Each sprung wheel arm of a tracked robot swings 25° on a fixed 14 mm shaft, and needs a hub that joins the arm, a 10 mm plate of 6061 aluminium with a 24.2 mm hole, to two flanged plain bushes of 16 mm outside diameter, 12 mm length overall and 1 mm flange. Measured from the plate's middle plane, the frame leaves room to 6.5 mm outboard and a shoulder on the shaft to 33.9 mm inboard; the wheel pushes up to 520 N in that plane, a spring pulls up to 500 N at 28 mm inboard, and a turn on the spot adds 90 N sideways at the ground, 84 mm below the shaft and 52 mm along from it. Mud and water reach it, and the yearly need is 1,200.

Wheel and spring pull in planes 28 mm apart, so the hub is long enough to put a bush under each. At 38 mm, with two 1 mm flanges and 0.2 mm of play at each end, it fills the 40.4 mm between frame and shoulder. The bushes' middles then lie 28 mm apart. The sideways force acts 99 mm from the shaft's axis and makes 90 × 99 = 8.9 N m, or 318 N on each bush.

It is turned from 6061-T6 bar, which welds to the arm's own alloy. The outer 10.3 mm is 24 mm in diameter and passes through the plate; behind it the body steps up to 26 mm. That shoulder stops against the plate's inner face and sets the position before welding. Welding pulls a bore out of round, so the 16 mm bore is reamed to H7 afterwards and masked when the arm is anodised.

The part in OpenSCAD (millimetres):

```openscad
// Pivot boss.

$fn = 96;

SLAB_T = 10;
LEAD_IN = 0.5;
TRACK_X = 227;
FRAME_GAP = 13;
BUSH_D = 16;
BUSH_FLANGE = 1;
PIVOT_PLAY = 0.2;
PIVOT_BOSS_D = 24;
PIVOT_BOSS_L = 38;
BOSS_STEP = 1;
PIVOT_BOSS_X = TRACK_X + FRAME_GAP / 2 - PIVOT_PLAY - BUSH_FLANGE;  // its outer end

// Goes through the arm from inboard as far as its shoulder, and is welded there; z = 0 on its outer end.
module boss(d, bore, length, shoulder) {
    r = d / 2;
    big = d / 2 + BOSS_STEP;
    hole = bore / 2;
    c = LEAD_IN;
    rotate_extrude()
        polygon([
            [hole + c, 0], [r - c, 0], [r, c], [r, shoulder],
            [big, shoulder], [big, length - c], [big - c, length],
            [hole + c, length], [hole, length - c], [hole, c]
        ]);
}

boss(PIVOT_BOSS_D, BUSH_D, PIVOT_BOSS_L, PIVOT_BOSS_X - TRACK_X + SLAB_T / 2);
```
